Under a serving robot's thin plastic tray we need something flat and stiff to bear the dishes: 50 N of goods, and at times a guest's hand with 100 N more. Volume: 60 a year.

Datum is the middle of the tray's floor, x toward the robot. The tray's flat underside reaches 131 mm fore and aft, and will be taped to your part, so nothing may stand up above it. Brackets at each side leave 284 mm between them.

Your part rests on two level rails, 2 mm thick, that reach inward to 122 mm from the middle. They have 5 mm holes at x = -82 and +82, 130 mm to either side. A sensor housing hangs below by three ears, 5 mm thick, with 4.5 mm holes: one at x = -23 in the middle, two at x = +46, 70 mm to either side. Both must come off from below. Expect spilled drinks.

A sheet lying on two rails is all this needs. I laser-cut it from 2 mm aluminium, which spilled drinks don't rust, 256 mm long and 283 mm wide. That leaves 0.5 mm beside each bracket and keeps it on the tray's flat part.

The free span between the rails is 244 mm. With all 150 N in the middle, the bending moment is 150 x 244 / 4 = 9.2 N m, and the stress about 54 MPa, well below what this alloy yields at. It sags nearly 4 mm then, but only about 1.3 mm under the goods alone.

Since the top must stay smooth, the seven fixing holes are for self-clinching M4 studs that point down: four for the rails and three for the sensor housing. Nuts then come off from below. These holes are 4 mm and drilled in a jig, because clinching needs a closer hole than the laser leaves.

The model, in FreeCAD:

```python
"""Tray plate. The ends and studs are given in x from the robot's middle, 378 mm behind the brief's datum.
The finished plate is centred under that datum, with its underside at z = 0."""

import FreeCAD as App
import Part
from FreeCAD import Vector

BRACKET_Y = 142
SIDES = (-1, 1)


def four(dx, dy, x=0, y=0):
    """The corners of a rectangle dx by dy about (x, y)."""
    return [(x + i * dx / 2, y + j * dy / 2) for j in SIDES for i in SIDES]


TRAY_GAP = 0.5
TRAY_PLATE_X = (-506, -250)
TRAY_PLATE_T = 2
TRAY_PLATE_CORNER = 2
RAIL_STUDS = four(164, 260, -378)
BAR_STUDS = [(-332, -70), (-332, 70), (-401, 0)]


def holes(points, d):
    """Cutters for round holes through the plate."""
    return [Part.makeCylinder(d / 2, TRAY_PLATE_T + 2, Vector(x, y, -1)) for x, y in points]


TRAY_PLATE_MID, TRAY_PLATE_L = sum(TRAY_PLATE_X) / 2, TRAY_PLATE_X[1] - TRAY_PLATE_X[0]
TRAY_PLATE_STUDS = [(x - TRAY_PLATE_MID, y) for x, y in BAR_STUDS + RAIL_STUDS]

width = 2 * (BRACKET_Y - TRAY_GAP)
plate = Part.makeBox(TRAY_PLATE_L, width, TRAY_PLATE_T, Vector(-TRAY_PLATE_L / 2, -width / 2, 0))
corners = [e for e in plate.Edges if e.BoundBox.ZLength > TRAY_PLATE_T / 2]
plate = plate.makeFillet(TRAY_PLATE_CORNER, corners)
plate = plate.cut(holes(TRAY_PLATE_STUDS, 4))

result = plate
Part.show(result)
```
